An air taxi lands on sprung bows, each made of a left and a right leg that meet at the aircraft's centre line. We need the piece that joins them, used in pairs, one on the front and one on the rear face of the 50 mm thick legs. Measured from the centre line, M16 bolts pass through the legs at 35 and 255 mm on each side, all on one level line. The bow rocks in two yokes whose inner faces stand 290 mm each side of the centre, and the joint must also keep it from sliding sideways between them. In the hardest landing a pair carries 25 kN m of bending across the gap between the legs. There is 70 mm free above the bolt line. The bay is damp and salty. 200 pieces a year.

The bending is greatest between the two inner bolts and falls to nothing at the outer ones, so the plate follows it: 125 mm deep over the middle 140 mm, tapering to 60 at the ends.

I cut it by water jet from 12 mm 7075-T6, drill its holes and anodise it. A laser would leave fine cracks in this alloy's edges, which carry the highest stress. At the inner bolt holes the pair has a section modulus of about 62,300 mm³, so 25 kN m gives 401 MPa, under a yield of about 500. A middle 110 mm deep would be too weak: it gives the pair only about 48,200 mm³, and 519 MPa. The deeper one takes 62.5 of the 70 mm above the bolt line. The bolts form a couple 220 mm apart, 114 kN each. Half of that on a 16 by 12 mm bearing area is 296 MPa.

The length is 579.6 mm. That leaves 0.2 mm at each yoke, so the plate's ends locate the bow and no separate stop is needed. Corners are rounded to 10 mm. The holes are 17 mm, and the plate is symmetrical, so it fits either face.

The part in CadQuery (millimetres):

```python
"""Gear plate."""

import cadquery as cq

FIT = 0.1
LEG_BOLTS = (35, 255)
GEAR_PLATE = (125, 60, 12)
YOKE_Y = 300
YOKE_T = 20
CLEARANCE = {3: 3.2, 4: 4.5, 5: 5.5, 6: 6.6, 8: 8.5, 10: 10.5, 12: 13, 16: 17}


def make_gear_plate():
    """Two of them splice the left and the right leg, and locate the bow between its yokes."""
    middle, end, thickness = GEAR_PLATE
    edge = [(-YOKE_Y + YOKE_T / 2 + 2 * FIT, end / 2), (-2 * LEG_BOLTS[0], middle / 2)]
    edge += [(-x, y) for x, y in edge[::-1]]
    return (
        cq.Workplane("XY")
        .polyline([(x, -y) for x, y in edge] + edge[::-1])
        .close()
        .extrude(thickness)
        .edges("|Z")
        .fillet(10)
        .faces(">Z")
        .workplane(origin=(0, 0, 0))
        .pushPoints([(side * y, 0) for y in LEG_BOLTS for side in (-1, 1)])
        .hole(CLEARANCE[16])
    )


result = make_gear_plate()
```
